- Holds the outer end of the rear idler's axle in a mower's track. An inner bracket shares the load.
- Must come off, so that an endless belt can be slipped on from outside.
- From the rear support bar, forward and up, in mm:
  - bars, 36 diameter, tapped M12 in their ends, at (0, 0) and (358, -20)
  - idler axle, tapped M10 in its end, at (-136, -174); a 28 diameter spacer bears on the bracket's inner face
  - M6 screws of a sheet cover at (24, 4) and (294, 4)
- Bar ends and spacer end in one plane; the cover's inner face is 24 outside it.
- This bracket's half of the idler's peak load: 1.6 kN forward from the belt, 1.1 kN up from the ground.
- Stones, mud, rain.
- 120 a year.

The bar ends and the idler's spacer share a plane, so a flat plate bolts straight on. With the cover off, two M12 bolts and one M10 free it for a belt change.

I laser-cut it from 6 mm S355. The idler hangs behind and below the rear bar, and the plate narrows to about 41.6 mm on the way there. The belt's 1.6 kN acts 129 mm below that neck: 206 N m on a modulus of 6 x 41.6² / 6 = 1,731 mm³, or 119 MPa. S355 leaves a factor of about three. The ground's push works against this moment, so I leave it out.

The 6 mm plate leaves 18 mm to the cover, which stands on sleeves. Its screws go into holes tapped M6 in the bracket, so no nuts are needed on the belt's side.

The holes for the bars' bolts are 13 mm wide and the idler's is 11. The plate has a 30 mm radius round the idler bolt and is powder-coated.

The model, in build123d:

```python
"""Outer bracket, drawn from the drive sprocket's axis with x forward and y up: the rear bar is at (-596, 10)."""

import math
from build123d import *

CLEAR = {3: 3.4, 4: 4.5, 5: 5.5, 6: 6.6, 8: 9, 10: 11, 12: 13}
WHEELBASE = 750
CARCASS, TREAD = 9, 15  # belt's body and its lugs
DRIVE_R = 140
IDLER_R = 125
AXLE_Z = DRIVE_R + CARCASS + TREAD
TILT = 11.5  # the hull leans nose down
HULL = Location((WHEELBASE / 2, 0, AXLE_Z), (0, TILT, 0))  # hull, hood and track frames are measured from the sprockets' axis


def in_hull(x, z):
    """A point of the side view, in the hull's own x and z."""
    p = (HULL.inverse() * Pos(x, 0, z)).position
    return p.X, p.Z


IDLER = in_hull(-WHEELBASE / 2, IDLER_R + CARCASS + TREAD)
BRACKET_T = 6
BAR_D = 36
BARS = ((-596, 10), (-238, -10))
COVER_SCREWS = ((-572, 14), (-302, 14))


def polar(r, angle, centre=(0, 0)):
    return centre[0] + r * math.cos(math.radians(angle)), centre[1] + r * math.sin(math.radians(angle))


def heading(a, b):
    return math.degrees(math.atan2(b[1] - a[1], b[0] - a[0]))


def outline(*corners):
    """A flat face through corners (x, y), or (x, y, radius) where it is rounded."""
    face = Face(Wire.make_polygon([c[:2] for c in corners]))
    for x, y, *radius in corners:
        if radius:
            face = face.fillet_2d(radius[0], [face.vertices().sort_by_distance((x, y, 0))[0]])
    return face if face.normal_at().Z > 0 else -face


def round_end(before, centre, radius, after):
    """The corner of an anticlockwise outline that runs from before, round a circle, to after."""
    a = heading(centre, before) + math.degrees(math.acos(radius / math.dist(centre, before)))
    b = heading(centre, after) - math.degrees(math.acos(radius / math.dist(centre, after)))
    half = (b - a) % 360 / 2
    return (*polar(radius / math.cos(math.radians(half)), a + half, centre), radius)


def wrap(wheels, more=0):
    """The closed line of a belt round wheels (x, y, radius), which are listed anticlockwise."""
    pairs = list(zip(wheels, wheels[1:] + wheels[:1]))
    leaves = [heading(a, b) - math.degrees(math.acos((a[2] - b[2]) / math.dist(a[:2], b[:2]))) for a, b in pairs]
    edges = []
    for (a, b), on, off in zip(pairs, leaves[-1:] + leaves, leaves):
        arc = [polar(a[2] + more, on + (off - on) % 360 * f, a) for f in (0, 0.5, 1)]
        edges += [Edge.make_three_point_arc(*arc), Edge.make_line(arc[2], polar(b[2] + more, off, b))]
    return Wire(edges)


def holes(d, points):
    """Cuts round holes in the sketch that is being drawn."""
    with Locations(*points):
        Circle(d / 2, mode=Mode.SUBTRACT)


outer = True

heel, toe, chin, brow = (-690, -76), (-594, -170), (-330, -42), (-330, 44)
with BuildPart() as bracket:
    with BuildSketch():
        add(outline(heel, round_end(heel, IDLER, 30, toe), (*toe, 6), (-627, -42, 10), chin, brow, (-610, 52, 25)))
        add(Face(wrap([(*BARS[1], 52 if outer else 32), (-335, 1, 42)])))
        holes(CLEAR[10], [IDLER])
        holes(8, [(toe[0] - 14, toe[1] + 12)])
        holes(CLEAR[12] if outer else BAR_D + 0.4, BARS)
        if outer:
            holes(6, COVER_SCREWS)
    extrude(amount=BRACKET_T / 2, both=True)

result = bracket.part
```
